Background: between a rover's wooden tail and the cup of its ball caster there is a gap of 4.8 mm, to be filled by two identical pieces laid on each other.

Requirements:
- Support the cup's flange, which is a 13.6 mm disc with an ear at each side, 18.5 mm over both ears and 5 mm wide.
- Let two 2-56 screws (2.18 mm) through, 13.5 mm apart on the line of the ears.
- Stay within the tail's width of 19.5 mm.
- Carry 11 N of downward load, and the pull of the screws at 0.05 N m.
- Hold thickness more closely than wooden sheet, which varies by 0.5 mm.
- Supply 10,000 a year for use indoors.

Close thickness at 10,000 a year points to injection moulding, and ABS is strong enough for a piece that is only squeezed.

Each shim is 2.4 mm thick, half of the gap. Its outline repeats the flange: a 13.6 mm disc with 5 mm wide ears, 18.5 mm over all. The flange is thus supported everywhere, and nothing sticks out beyond it.

The two holes are 2.5 mm, which gives the screws 0.16 mm a side and leaves 1.25 mm of plastic around them in the ears. The ear corners have a 1.5 mm radius.

Both faces are flat and the edges straight, so the shim can lie wholly in one mould half and goes in either way up.

The model, in FreeCAD:

```python
"""Caster shim."""

import FreeCAD as App
import Part
from FreeCAD import Vector

HOLE_2 = 2.5
CASTER_HOLES = 13.5
SHIM_T = 2.4
LUG_W = 5
LUG_SPAN = 18.5
LUG_R = 1.5
CUP_D = 13.6

cup = Part.makeCylinder(CUP_D / 2, SHIM_T)

lug = Part.makeBox(LUG_SPAN, LUG_W, SHIM_T, Vector(-LUG_SPAN / 2, -LUG_W / 2, 0))
corners = [e for e in lug.Edges if e.BoundBox.ZLength > SHIM_T / 2]
lug = lug.makeFillet(LUG_R, corners)

shim = cup.fuse(lug).removeSplitter()
for x in (-CASTER_HOLES / 2, CASTER_HOLES / 2):
    shim = shim.cut(Part.makeCylinder(HOLE_2 / 2, SHIM_T + 2, Vector(x, 0, -1)))

result = shim
Part.show(result)
```
